- Holds lens, filter and photodiode of an infrared receiver for 1654 nm on one axis.
- Mounts from the front in an 8 mm plate: 57 mm hole, four M3 threads on a 64 mm circle. Datum: the plate's front face.
- Lens: 50.8 mm, focal length 75, flat side to the rear, 3 mm thick at its edge. A ring with an M53 × 1 thread holds it.
- Filter: 12.5 × 2 mm, bonded, just ahead of the diode.
- Photodiode: 8.2 mm can, 4.5 high on a wider base, fitted from behind. The can's front should lie 66 to 67 mm behind the lens's flat face.
- Stray light must be kept down.
- Room behind the plate: 85 mm. Sealed, dry head; 200 a year.

Everything here shares an axis, so the barrel is turned, with the seats for lens, filter and diode in one piece of 6061. The barrel is black anodised, but that is black only to the eye: at 1654 nm dyed anodising reflects much of the light, and alone it would not keep stray light down. So the bore gets a matt carbon-black paint over it, which absorbs at that wavelength too, from 7 to 66 mm behind the datum and on the step at 66 that faces the lens. The seats and the thread are masked, and the paint cures fully before the glass goes in, so that its vapour doesn't fog the lens or the filter.

The lens seats 7 mm behind the datum and the diode's base stops against the rear end, at 78 mm. The can's front then lies at 73.5, which is 66.5 mm behind the lens. No focusing adjustment is provided.

Inside, the bore narrows from 46.8 to 18 mm, following the converging light. The 18 mm throat also lets the filter be dropped in from the front onto its 12.7 mm seat. The outside tapers with it, from 52 mm to a 22 mm tail, and the wall, measured radially, stays at 2.6 to 3 mm.

A 56.96 mm register centres the barrel in the plate, and a flange 71 mm across and 4 thick takes the screws. The M53 thread is 6 mm deep.

CAD program (build123d, mm):

```python
"""Lens barrel. Lens at the front, toward +Z; z = 0 is the plate's front face."""

from math import cos, radians, sin, tan
from build123d import *

CLEARANCE = {3: 3.4, 4: 4.5, 5: 5.5, 8: 9.0}
LEAD_IN = 0.5
OPTICS_T = 8
BARREL_D, BARREL_FLANGE, BARREL_PCD, BARREL_L, BARREL_TAIL_D, BARREL_THROAT_D = 57, (71, 4), 64, 82, 22, 18
LENS_D = 50.8
LENS_EDGE = 3
LENS_SEAT = 11
LENS_RING_THREAD = 53
LENS_RING_PITCH = 1.0
FILTER_D, FILTER_T, DIODE_D = 12.5, 2, 8.2  # TO-5 can
DOWN = (Align.CENTER, Align.CENTER, Align.MAX)
Z = Vector(0, 0, 1)


def ring(pcd, count, start=0):
    """Points spaced evenly round a circle."""
    return [(pcd / 2 * cos(radians(start + k * 360 / count)), pcd / 2 * sin(radians(start + k * 360 / count))) for k in range(count)]


def level(points, z):
    return [(x, y, z) for x, y in points]


def facing(points, way):
    """A place at each point, with its Z along way."""
    return [Plane(origin=p, z_dir=way).location for p in points]


def holes(points, way, d, depth, point=False):
    """Holes into a face that looks along way; point: they end in the drill's cone."""
    with Locations(*facing(points, way)):
        Cylinder(d / 2, depth, align=DOWN, mode=Mode.SUBTRACT)
        if point:
            with Locations((0, 0, -depth)):
                Cone(0, d / 2, d / 2 * tan(radians(31)), align=DOWN, mode=Mode.SUBTRACT)


def corners(profile):
    """(radius, z) round a turned profile of (diameter, z) or (diameter, z, chamfer)."""
    points, out = [Vector(p[0] / 2, p[1]) for p in profile], []
    for k, (p, given) in enumerate(zip(points, profile)):
        ends = [p + (q - p).normalized() * given[2] for q in (points[k - 1], points[(k + 1) % len(points)])] if len(given) > 2 else [p]
        out += [(e.X, e.Y) for e in ends]
    return out


def half_section(profile):
    with BuildSketch(Plane.XZ) as section:
        Polygon(*corners(profile), align=None)
    return section.sketch


BARREL_SCREWS = ring(BARREL_PCD, 4, 45)
BARREL_FRONT, BARREL_BACK = BARREL_FLANGE[1], BARREL_FLANGE[1] - BARREL_L
LENS_SEAT_Z = BARREL_FRONT - LENS_SEAT
FILTER_Z = BARREL_BACK + 9
THROAT_Z = FILTER_Z + FILTER_T + 1
# Matt carbon-black paint over the anodising, on the bore from LENS_SEAT_Z to THROAT_Z and on the step there; seats and thread masked
BARREL = [(DIODE_D + 0.1, BARREL_BACK, 0.3), (BARREL_TAIL_D, BARREL_BACK, LEAD_IN), (BARREL_TAIL_D, FILTER_Z), (BARREL_D - 5, -24), (BARREL_D - 5, -OPTICS_T - 4), (BARREL_D - 0.04, -OPTICS_T - 4, LEAD_IN),
          (BARREL_D - 0.04, 0), (BARREL_FLANGE[0], 0, 0.3), (BARREL_FLANGE[0], BARREL_FRONT, 0.3), (LENS_RING_THREAD, BARREL_FRONT), (LENS_RING_THREAD, BARREL_FRONT - 6),
          (LENS_RING_THREAD - LENS_RING_PITCH, BARREL_FRONT - 6), (LENS_RING_THREAD - LENS_RING_PITCH, LENS_SEAT_Z + LENS_EDGE), (LENS_D + 0.2, LENS_SEAT_Z + LENS_EDGE), (LENS_D + 0.2, LENS_SEAT_Z),
          (LENS_D - 4, LENS_SEAT_Z), (LENS_D - 4, -24), (BARREL_THROAT_D, THROAT_Z), (FILTER_D + 0.2, THROAT_Z), (FILTER_D + 0.2, FILTER_Z), (DIODE_D + 0.1, FILTER_Z)]

with BuildPart() as barrel:
    revolve(half_section(BARREL), Axis.Z)
    holes(level(BARREL_SCREWS, BARREL_FRONT), Z, CLEARANCE[3], BARREL_FRONT)

result = barrel.part
```
